- Carries a gripper finger on a miniature rail carriage and is driven by a rack. 4,000 a year.
- Datum: the carriage's top, its length's middle, and the rail's centre line. x is across, y along the travel, z toward the finger.
- Carriage: 20 mm wide, M3 threads 3 mm deep at x ±7.5, y ±8.
- Rack: 6 mm square, its toothed side facing the centre line at x 11, middle at z 3.8. The distance from centre line to teeth sets the gear's play. It takes two M2.5 at y ±2.7.
- Finger holder: fits an 8 mm blade ending at z 27.6, with M3 screws at y -8.5 and 0.5, z 22.1.
- The hand's cover leaves a 9 mm wide slit; anything wider must stay below z 8.
- Moving past the foot, at z 0.8 to 6.8: the other jaw's rack, with its teeth at x -11, and the pinion, which comes to y -13 when the jaws are closed.
- Load: 140 N along y at the fingertip, z 156.

The section is the same along y, so I have a tee extruded in 6061-T6, saw it to 27.5 mm and machine only what must fit.

The foot is 7 mm thick and stays under the cover. The 8 mm blade stands up through the slit with 0.5 mm on each side. The load bends the blade along its 27.5 mm width. At the holder's screw holes the stress is about 26 MPa, far below yield.

What matters most is the rack's distance. A lip 1.5 mm deep hooks over the carriage's side at x 10, and the rack bears at x 11. Both faces are milled, so the distance does not depend on screw clearance. A ledge under the rack sets its height.

The carriage screws sit in slots open to the sides, 3.8 mm deep. That leaves 3.2 mm under each head, so an M3 x 6 enters 2.8 mm and does not bottom in the 3 mm thread.

The model, in CadQuery:

```python
"""Jaw. Drawn in its place in the hand: the brief's datum lies at x 0, y 66, z 57.4 here."""

import cadquery as cq

CLEARANCE = {2: 2.4, 2.5: 2.9, 3: 3.4, 4: 4.5, 6: 6.6, 8: 9}
PITCH = {2: 0.4, 2.5: 0.45, 3: 0.5, 4: 0.7, 6: 1, 8: 1.25}
BRACKET_T, ADAPTER_T = 4, 8
FRAME_W = 36
FRAME_Z = (BRACKET_T + ADAPTER_T, BRACKET_T + ADAPTER_T + FRAME_W)
RAIL_SEAT = 0.6
JAW_LIP = (2, 1.5)
RAIL_Z = FRAME_Z[1] - RAIL_SEAT
CARRIAGE_Y, CARRIAGE, CARRIAGE_HOLES = 66, (20, 39.9, 10), (15, 16)  # the rail's carriage: its middle, its size and the spacing of its threads
JAW_Y, JAW_Z, JAW_T, BLADE_T, BLADE_END = (53.5, 81), RAIL_Z + CARRIAGE[2], 7, 8, 85
MODULE = 1
PINION_TEETH = 24
RACK_W = 6
JAW_SINK, RACK_SCREWS, HOLDER_SCREWS = 3.8, (63.3, 68.7), [(57.5, 79.5), (66.5, 79.5)]
PITCH_R, RACK_Z = MODULE * PINION_TEETH / 2, JAW_Z + 3.8


def blind_thread(d, depth):
    """What drill and tap take out below z = 0: the thread, and the core hole two pitches deeper."""
    core_r, floor = (d - PITCH[d]) / 2, -depth - 2 * PITCH[d]
    profile = [(0, 2), (d / 2, 2), (d / 2, -depth), (core_r, -depth), (core_r, floor), (0, floor - 0.36 * core_r)]
    return cq.Workplane("XZ").polyline(profile).close().revolve(360, (0, 0), (0, 1))


def jaw_section():
    """A tee with a lip for the carriage's side and a ledge for the rack. Both of their faces are milled."""
    rack_x, foot, side, ledge = PITCH_R - MODULE, JAW_Z + JAW_T, CARRIAGE[0] / 2, RACK_Z - RACK_W / 2
    lip = [(side, JAW_Z), (side, JAW_Z - JAW_LIP[1]), (side + JAW_LIP[0], JAW_Z - JAW_LIP[1]), (side + JAW_LIP[0], ledge), (rack_x, ledge)]
    return [(-rack_x + 0.4, JAW_Z), *lip, (rack_x, foot), (BLADE_T / 2, foot), (BLADE_T / 2, BLADE_END), (-BLADE_T / 2, BLADE_END), (-BLADE_T / 2, foot), (-rack_x + 0.4, foot)]


def carriage_holes():
    return [(x * CARRIAGE_HOLES[0] / 2, CARRIAGE_Y + y * CARRIAGE_HOLES[1] / 2) for x in (-1, 1) for y in (-1, 1)]


jaw = (
    cq.Workplane("XZ", origin=(0, JAW_Y[1], 0))
    .polyline(jaw_section())
    .close()
    .extrude(JAW_Y[1] - JAW_Y[0])
    .copyWorkplane(cq.Workplane("XY", origin=(0, 0, JAW_Z + JAW_T)))
    .pushPoints(carriage_holes())
    .hole(CLEARANCE[3])
    # seats for the screws' heads, open to the sides
    .pushPoints([(2 * x, y) for x, y in carriage_holes()])
    .slot2D(CARRIAGE_HOLES[0] + 6, 6)
    .cutBlind(-JAW_SINK)
)

thread = blind_thread(2.5, 5).val()
rack_threads = (
    cq.Workplane("YZ", origin=(PITCH_R - MODULE, 0, 0))
    .pushPoints([(y, RACK_Z) for y in RACK_SCREWS])
    .eachpoint(lambda loc: thread.moved(loc), useLocalCoordinates=True)
)
holder_holes = cq.Workplane("YZ").pushPoints(HOLDER_SCREWS).circle(1.5).extrude(BLADE_T, both=True)

result = jaw.cut(rack_threads).cut(holder_holes)
```
